- Locks the telescopic tubes of a hand truck handle; one each side, 100,000 a year.
- Datum: the tubes' axis, distances toward the front. Wall one lies at 12.5 to 13.5 mm, wall two at 15 to 16 mm, each with a 5.2 mm hole. Locked, the bolt must pass through both. Nothing may stand beyond 17 mm.
- Released, it must be clear of wall one.
- It slides in a plastic housing: an opening 8.3 wide and 7.3 high, 24.5 deep front to back.
- A flat steel rod, 1.5 mm thick, moves it both ways. The rod runs vertically through the middle of the housing's width and lifts 8 mm. Its tail slants at 35 degrees, is 4.2 mm wide measured level, and is centred 5.2 mm in front of the axis at the bolt's height when locked.
- Load: up to 300 N across the bolt, if someone hauls on the closed handle. It must not work loose under load.

The rod's lift gives 8 × tan 35° = 5.6 mm of travel, and the bolt is laid out round that.

Locked, its shoulder stands at 12.2 mm and a 4.4 mm nose reaches 16.6 mm, just through the second wall. Released, the tip is at 11 mm, 1.5 mm clear of the first.

The nose is 4.5 mm round, with 0.7 mm of play so that it finds both holes. Its end is square with only a small radius, because a tapered nose would be pushed back by the load. In shear it sees 300 / 15.9 = 19 MPa. Bending is worse: on the closed handle wall two pulls 3.3 mm in front of the shoulder, which makes 300 × 3.3 / 8.9 = 111 MPa, about half the yield strength of die-cast zinc.

The body is 8 x 7 x 13 mm. A groove slanted at 35 degrees, 4.6 mm wide, takes the rod's tail with 0.4 mm of play. It is open at one side, so the rod hooks in sideways and the die draws straight out; about 3 mm of metal remains behind it.

Zinc die casting gives nose and cam in one shot. A short spigot at the back takes the gate.

The model, in FreeCAD:

```python
"""Upper bolt. The origin is the centre of its shoulder, 12.2 mm in front of the tubes' axis when locked; Y points to the front, Z up."""

import FreeCAD as App
import Part
from FreeCAD import Vector
from math import cos, radians, sin, tan

DRAFT = 1
BOLT_W = 8
BOLT_L = 13
BOLT_H = 7
NOSE_L = 4.4
SPIGOT_L = 2
UPPER_NOSE = 4.5
ROD_ANGLE = 35
CAM_BACK = 7
CAM_W = 4.6
ROD_T = 1.5
ROD_SLOPE = tan(radians(ROD_ANGLE))


def bolt_section(x):
    # the corners keep their centres, so the draft only shrinks their radius
    r = 0.5 - abs(x) * tan(radians(DRAFT))
    y = BOLT_L / 2 - 0.5
    z = BOLT_H / 2 - 0.5
    corners = []
    for cy, cz, start in [(y, z, 0), (-y, z, 90), (-y, -z, 180), (y, -z, 270)]:
        corners.append([
            Vector(x, cy - BOLT_L / 2 + r * cos(radians(a)), cz + r * sin(radians(a)))
            for a in (start, start + 45, start + 90)
        ])
    edges = []
    for i, corner in enumerate(corners):
        edges.append(Part.Arc(*corner).toShape())
        edges.append(Part.LineSegment(corner[2], corners((i + 1) % 4)[0]).toShape() if callable(corners)
                     else Part.LineSegment(corner[2], corners[(i + 1) % 4][0]).toShape())
    return Part.Wire(edges)


def bolt_groove(slope):
    depth = ROD_T / 2 + 0.3
    run = BOLT_H * slope
    sections = []
    for x in (-depth, BOLT_W):
        # CAM_W is the width at x = 0; the drafted floor is a little narrower
        half = CAM_W / 2 + x * tan(radians(DRAFT)) / cos(radians(ROD_ANGLE))
        sections.append(Part.makePolygon([
            Vector(x, run - half - CAM_BACK, BOLT_H),
            Vector(x, run + half - CAM_BACK, BOLT_H),
            Vector(x, half - run - CAM_BACK, -BOLT_H),
            Vector(x, -half - run - CAM_BACK, -BOLT_H),
            Vector(x, run - half - CAM_BACK, BOLT_H),
        ]))
    return Part.makeLoft(sections, True, True)


nose = UPPER_NOSE
slope = ROD_SLOPE

body = Part.makeLoft([bolt_section(x) for x in (-BOLT_W / 2, 0, BOLT_W / 2)], True, True)

nose_pin = Part.makeCylinder(nose / 2, NOSE_L + 1, Vector(0, -1, 0), Vector(0, 1, 0))
nose_pin = nose_pin.makeFillet(0.4, [e for e in nose_pin.Edges if e.CenterOfMass.y > NOSE_L - 0.1])

# takes the gate
spigot = Part.makeCylinder(1.8, SPIGOT_L + 0.5, Vector(0, 0.5 - BOLT_L, 0), Vector(0, -1, 0))
spigot = spigot.makeFillet(0.5, [e for e in spigot.Edges if e.CenterOfMass.y < 0.1 - BOLT_L - SPIGOT_L])

result = body.multiFuse([nose_pin, spigot]).cut(bolt_groove(slope))
Part.show(result)
```
